A wafer box breathes through a round filter capsule in its door. We need the piece that holds the capsule there and seals round it.

- Door: polycarbonate, 3 mm thick, with a plain 32 mm hole. The flat inner face allows a contact ring up to 40 mm across.
- Capsule: hard, 28 mm across, with a rim 4 mm thick. From the rim its faces rise gently to a spout, 6.4 to 7 mm across, in the middle of each side. Both spouts must stay open.
- Pressure differs by up to 0.02 bar either way, which pushes on the capsule with about 1.2 N.

No air may pass round the filter. Staff change the capsule and this piece by hand, without tools. Expect −20 to 60 °C and washing in deionised water. Quantity: 30,000 a year.

One soft ring can seal on both the hole and the capsule, so the part is a grommet in TPE. Injection moulding makes it in one shot, since its small beads strip off the steel.

A flange 38 across and 1.5 thick lies on the door's inner face. The neck is 32.4 across in the 32 hole, so it presses outward by 0.2 a side. Beyond the 3 mm wall a bead 33.6 across snaps over the far edge and tapers to lead the sleeve in.

The bore is 27.6 for the 28 capsule, again 0.2 a side. The capsule's 4 mm rim sits between two lips. The inner lip is 1.5 deep and stops it from passing through. The outer one is only 0.5 deep, so the capsule can be pushed in past it and pulled out again. Both should hold 1.2 N, and they leave the spouts open.

CAD program (OpenSCAD, mm):

```openscad
// Breather sleeve. A grommet that holds the filter capsule in the door; z = 0 is the door's inner face.

$fn = 96;

SKIN = 3;
BREATHER_HOLE = 32;
CAPSULE_D = 28;

r = BREATHER_HOLE / 2;
bore = CAPSULE_D / 2 - 0.2;
section = [
    [bore - 1.5, -1.5], [r + 3, -1.5], [r + 3, 0], [r + 0.2, 0],
    [r + 0.2, SKIN], [r + 0.8, SKIN], [r - 0.6, SKIN + 2.5], [bore - 0.5, SKIN + 2.5],
    [bore - 0.5, SKIN + 1.5], [bore, SKIN + 1], [bore, 0], [bore - 1.5, 0]
];

rotate_extrude()
    polygon(section);
```
